Each forklift has two single-acting lift cylinders whose rods push up the head of the moving mast, so 400 rods are needed a year. A rod stands in a socket in its piston, inside a 45 mm bore, and meets the underside of the mast's head 1,822 mm above the socket's floor; both neighbours must be fixed to it from their far sides. An O-ring in the socket's floor presses on the rod's end face, to stop oil that comes through the piston's screw hole. The rod slides through a gland with a wiper, carries up to 16.7 kN in compression, and at full lift its top is 1,964 mm above the clamp that steadies the cylinder.

Buckling sets the diameter. I treat rod and cylinder as a pinned strut over the full 1,964 mm, all of it as thin as the rod. At 35 mm, pi² x 210,000 x 73,700 / 1,964² gives 39.6 kN, 2.4 times the load. A 30 mm rod would come down to 21.4 kN, only 1.3 times. Plain compression is just 17 MPa, so a stronger steel would gain nothing, as stiffness is what counts.

Ground C45 bar is bought to size, sawn, turned flat and smooth at both ends to 1,822 mm, and hard chromed, which gives wiper and gland a hard surface that resists scratches and rust. The O-ring wouldn't seal on a sawn face.

There is no shoulder or neck anywhere. The ends are flat and push directly on piston and head. An M12 thread, 24 mm deep, in each end only keeps the parts together, since the load always presses.

A sharp edge at the upper end would cut the wiper's lip when gland and wiper are pushed on over it. That end therefore has a 15° chamfer 5 mm long, which brings it down to 32.3 mm across, so that the lip is spread gently.

CAD program (CadQuery, mm):

```python
"""Piston rod. z runs up from the floor under the truck, with the forks at travelling height; the rod's lower end, on the socket's floor, is at z = 252."""

import cadquery as cq

DROP = 25
HEAD_Z = (2074, 2099)
ROD_R = 17.5
LEAD_IN = (5, 1.34)  # length and depth of the upper end's chamfer: 15 degrees, to spread the wiper's lip
BASE_TOP = 175
PISTON = 60
ROD_SOCKET = 8
PISTON_Z = BASE_TOP + DROP
PITCH = {3: 0.5, 4: 0.7, 5: 0.8, 6: 1, 8: 1.25, 10: 1.5, 12: 1.75, 16: 2, 20: 2.5}


def tapped(body, face, d, depth):
    """Blind threads, with the core hole three pitches deeper."""
    pitch = PITCH[d]
    core = round(d - pitch + 0.01, 1)
    return body.faces(face).workplane().cboreHole(core, d, depth, depth + 3 * pitch)


ROD_END = PISTON - ROD_SOCKET

z0, z1 = PISTON_Z + ROD_END, HEAD_Z[0]
bar = (
    cq.Workplane("XZ")
    .polyline([
        (0, z0),
        (ROD_R, z0),
        (ROD_R, z1 - LEAD_IN[0]),
        (ROD_R - LEAD_IN[1], z1),
        (0, z1),
    ])
    .close()
    .revolve(360, (0, 0), (0, 1))
)
bar = tapped(bar, "<Z", 12, 24)
bar = tapped(bar, ">Z", 12, 24)

result = bar
```
